- 120 a year, for an underwater crawler: stub axle, dry case and heat path for one wheel's gearmotor.
- Datum: z outboard from the central hub's face.
- Hub: bore 57.15, 33 deep, four tapped 6-32 holes on a 67 circle at 45°.
- Side frame: z 56 to 75, slot 54.2 wide, open below. A closing plate, 18.8 thick, bears 24 mm below the axis and stops rotation.
- Gearmotor: 42 diameter, 127 long, entered from the hub end; face at z 111.5, pilot 25 x 2.5, four 6-32 holes on a 32 circle.
- Outer cap: seats at z 81.6, bore 57.15 for 21 mm, then 46; four 6-32 screws on a 67 circle at 0°.
- Both joints take two static X-rings, 46.99 x 5.33.
- Loads: 5 bar, 5 N m torque, 74 N at the wheel, z 137.
- Room: 40 mm radius to z 8, then 32 to the frame.

Everything that matters here is coaxial, so the housing is turned from 6061-T6 bar, which also carries the motor's heat to the water. It is hard anodised.

The bore is 42.1 mm, a close slide for the motor. At the body, in the ring grooves and under the flat, the wall is 2.95 mm. At 5 bar that is 0.5 × 24/2.95 = 4 MPa.

A spigot at each end, 57.05 mm, carries two grooves for the X-rings. The neck is 54 mm in diameter and 19.9 mm wide, so the 19 mm frame drops in between a 60 mm collar and the outer flange. The flat milled on it is 24.7 mm wide; 5 N m puts about 400 N on its edge.

A 3.5 mm bulkhead takes the gearhead's pilot and screws. The outer flange has two sets of holes: four tapped for the cap, and four of 6 mm, in line with the inner flange's screws, so that a driver reaches them.

CAD program (build123d, mm):

```python
"""Motor housing. Stub axle, pressure housing and heat sink of one gearmotor."""

import math
from build123d import *

UNC_6 = (3.5, 25.4 / 32, 2.7)  # 6-32 UNC
CLEAR_6 = 3.8
EDGE = 0.5  # broken edges and lead-ins
FRAME_AT = 112  # from the crawler's middle plane to the frame's inner face
FRAME_T = 19
HUB_D = 76
HUB_HALF = 56  # from the middle plane to the central hub's face, where z = 0
FLANGE_PCD = 67
GEAR_AT = 167.5  # from the middle plane to the gearmotor's mounting face
GEAR_PCD = 32
SPIGOT_D, SPIGOT_L, HOUSING_FLANGE, BODY_D = 57.05, 20, 4, 48  # a spigot at each end: for the central hub, and for the journal cap
COLLAR_D, COLLAR_T, OUTER_FLANGE, NECK_D, NECK_FLAT = 60, 4, 6, 54, 24
NECK_FROM, NECK_TO = FRAME_AT - HUB_HALF - 0.3, FRAME_AT + FRAME_T - HUB_HALF + 0.6  # room for the thickest sheet
OUTER_SEAT = NECK_TO + OUTER_FLANGE
GROOVE_W, GROOVE_ROOT, SPIGOT_GROOVES = 6, 48, (2.7, 11.5)  # from a spigot's seat; the rings stand still, and are squeezed 14 %
MOTOR_BORE, PILOT_BORE, SNOUT_D = 42.1, 25.05, 45.5
BULKHEAD_FROM, BULKHEAD_T = GEAR_AT - HUB_HALF, 3.5
HOUSING_END = BULKHEAD_FROM + BULKHEAD_T
ACCESS_D = 6  # through the outer flange, for the driver of the inner flange's screws
UP = (Align.CENTER, Align.CENTER, Align.MIN)


def polar(radius, angle):
    return radius * math.cos(math.radians(angle)), radius * math.sin(math.radians(angle))


def ring_of(diameter, count, first=0):
    return [polar(diameter / 2, first + k * 360 / count) for k in range(count)]


def radial(angle, radius, z=0):
    """A plane on a round piece's side, looking outward."""
    return Plane((*polar(radius, angle), z), x_dir=(0, 0, 1), z_dir=(*polar(1, angle), 0))


def half_section(points):
    """Half section of a turned piece, from (diameter, z) points."""
    with BuildSketch(Plane.XZ) as section:
        Polygon(*[(d / 2, z) for d, z in points], align=None)
    return section.sketch


FLANGE_SCREWS = ring_of(FLANGE_PCD, 4, 45)
HOUSING_WHEEL_END = [(SNOUT_D - 2 * EDGE, HOUSING_END), (SNOUT_D, HOUSING_END - EDGE), (SNOUT_D, OUTER_SEAT + SPIGOT_L), (SPIGOT_D - 1.2, OUTER_SEAT + SPIGOT_L),
                     (SPIGOT_D, OUTER_SEAT + SPIGOT_L - 1.5), (SPIGOT_D, OUTER_SEAT), (HUB_D - 2 * EDGE, OUTER_SEAT), (HUB_D, OUTER_SEAT - EDGE)]
FLANGE_RIM = [(HUB_D - 2 * EDGE, 0), (HUB_D, EDGE)]
HOUSING_HUB_END = [(SPIGOT_D - 1.2, -SPIGOT_L), (SPIGOT_D, 1.5 - SPIGOT_L), (SPIGOT_D, 0), *FLANGE_RIM]
MOTOR_ROOM = [(MOTOR_BORE + 2, -SPIGOT_L), (MOTOR_BORE, 1 - SPIGOT_L), (MOTOR_BORE, BULKHEAD_FROM), (PILOT_BORE + 2 * EDGE, BULKHEAD_FROM), (PILOT_BORE, BULKHEAD_FROM + EDGE)]
HUB_END_GROOVES = [(GROOVE_ROOT, -z - GROOVE_W, -z) for z in SPIGOT_GROOVES[::-1]]
WHEEL_END_GROOVES = [(GROOVE_ROOT, OUTER_SEAT + z, OUTER_SEAT + z + GROOVE_W) for z in SPIGOT_GROOVES[::-1]]
WAIST_GROOVES = [(NECK_D, NECK_FROM, NECK_TO), (BODY_D, HOUSING_FLANGE, NECK_FROM - COLLAR_T), (COLLAR_D, NECK_FROM - COLLAR_T, NECK_FROM)]
GEAR_SCREWS, JOURNAL_SCREWS = ring_of(GEAR_PCD, 4), ring_of(FLANGE_PCD, 4)

with BuildPart() as housing:
    revolve(half_section(HOUSING_WHEEL_END + HOUSING_HUB_END[::-1] + MOTOR_ROOM + [(PILOT_BORE, HOUSING_END)]))
    for root, start, end in HUB_END_GROOVES + WHEEL_END_GROOVES + WAIST_GROOVES:
        revolve(half_section([(root, start), (HUB_D, start), (HUB_D, end), (root, end)]), mode=Mode.SUBTRACT)
    with Locations(radial(270, NECK_FLAT, (NECK_FROM + NECK_TO) / 2)):
        Box(NECK_TO - NECK_FROM, HUB_D, HUB_D, align=UP, mode=Mode.SUBTRACT)  # torque flat
    for places, d, z, length in ((FLANGE_SCREWS, CLEAR_6, 0, HOUSING_FLANGE), (FLANGE_SCREWS, ACCESS_D, NECK_TO, OUTER_FLANGE),
                                 (JOURNAL_SCREWS, UNC_6[0], NECK_TO, OUTER_FLANGE), (GEAR_SCREWS, CLEAR_6, BULKHEAD_FROM, BULKHEAD_T)):
        with Locations(*[(x, y, z) for x, y in places]):
            Cylinder(d / 2, length, align=UP, mode=Mode.SUBTRACT)

result = housing.part
```
